Between a motor's front flange and its holding brake goes one piece with two jobs: clamp the front bearing's outer ring, and centre the brake on the shaft's axis.

z = 0 is the flange's hub face, positive toward the brake.
- Bearing: 72 mm outside, its face at z = -2 in a 72 mm seat. A shim ring in front of it, 0.3 mm nominal, is picked at assembly so that this piece clamps the outer ring.
- Flange: M5 threads on an 86 circle at 0, 90, 180 and 270 degrees, to hold this piece before the brake is on.
- Brake: 118 mm face, 62 mm bore. It may sit up to 6 mm from the hub. Six M5 screws on a 105 circle, from 30 degrees in steps of 60, pass from the flange into it.
- A 4 mm dowel at x = 52.5, y = 0 clocks flange and brake.
- The shaft is 42 mm here.

The brake holds 70 N m. Volume: 3,000 a year.

Centring needs two spigots on one axis. A plate turned from thick-walled S235 tube gives both: 71.95 mm into the bearing's seat and 61.95 into the brake, each 2 high with 0.05 of play. The first spigot's end also presses the bearing's outer ring.

The plate is 5 mm thick. Four countersinks of 11.4 mm take its own screws, so their heads lie below the brake's face; they go 3 deep and leave 2 mm of steel under the heads. The outside is 118, like the brake's face. The 56 mm bore leaves 7 all round the shaft.

Six 5.5 mm holes let the brake's screws pass, so these clamp brake, plate and flange together. At their radius 70 N m is 70 / 0.0525 = 1,330 N, which the friction of six M5 screws carries. The dowel is tight in a 4 mm hole and only sets the angle. The plate is blackened against rust.

The part in CadQuery (millimetres):

```python
"""Bearing retainer. Clamps the front bearing's outer ring and centres the brake; z = 0 lies on the flange's hub"""

import math
import cadquery as cq

BRAKE_PCD = 105
BRAKE_ANGLES = range(30, 360, 60)
RETAINER_PCD, RETAINER_ANGLES = 86, range(0, 360, 90)  # its own screws; the flange's threads for them go right through, and thread lock seals them
FRONT_BEARING = (35, 72, 17)
RETAINER_D, RETAINER_BORE, RETAINER_T, RETAINER_SINK_D = 118, 56, 5, 11.4
REGISTER_L, REGISTER_PLAY = 2, 0.05  # the retainer's two spigots: into the bearing's seat, and into the brake
DOWEL = (4, 16)
DOWEL_AT = (BRAKE_PCD / 2, 0)
BRAKE_BORE = 62
CLEARANCE = {3: 3.4, 4: 4.5, 5: 5.5, 6: 6.6}


def polar(r, angle):
    return r * math.cos(math.radians(angle)), r * math.sin(math.radians(angle))


def on_circle(pcd, angles):
    return [polar(pcd / 2, a) for a in angles]


def register(d, face, way):
    """One of the retainer's spigots, from its end to the plate's rim."""
    r, end = (d - REGISTER_PLAY) / 2, face + way * REGISTER_L
    return [(r - 0.4, end), (r, end - way * 0.4), (r, face), (RETAINER_D / 2, face)]


BEARING_REGISTER, BRAKE_REGISTER = register(FRONT_BEARING[1], 0, -1), register(BRAKE_BORE, RETAINER_T, 1)

retainer = (
    cq.Workplane("XZ")
    .polyline([(RETAINER_BORE / 2, -REGISTER_L), *BEARING_REGISTER, *BRAKE_REGISTER[::-1], (RETAINER_BORE / 2, RETAINER_T + REGISTER_L)])
    .close()
    .revolve(360, (0, 0, 0), (0, 1, 0))
)

result = (
    retainer.copyWorkplane(cq.Workplane("XY", origin=(0, 0, RETAINER_T)))
    .pushPoints(on_circle(BRAKE_PCD, BRAKE_ANGLES))
    .hole(CLEARANCE[5])
    .pushPoints([DOWEL_AT])
    .hole(DOWEL[0])
    .pushPoints(on_circle(RETAINER_PCD, RETAINER_ANGLES))
    .cskHole(CLEARANCE[5], RETAINER_SINK_D, 90)
)
```
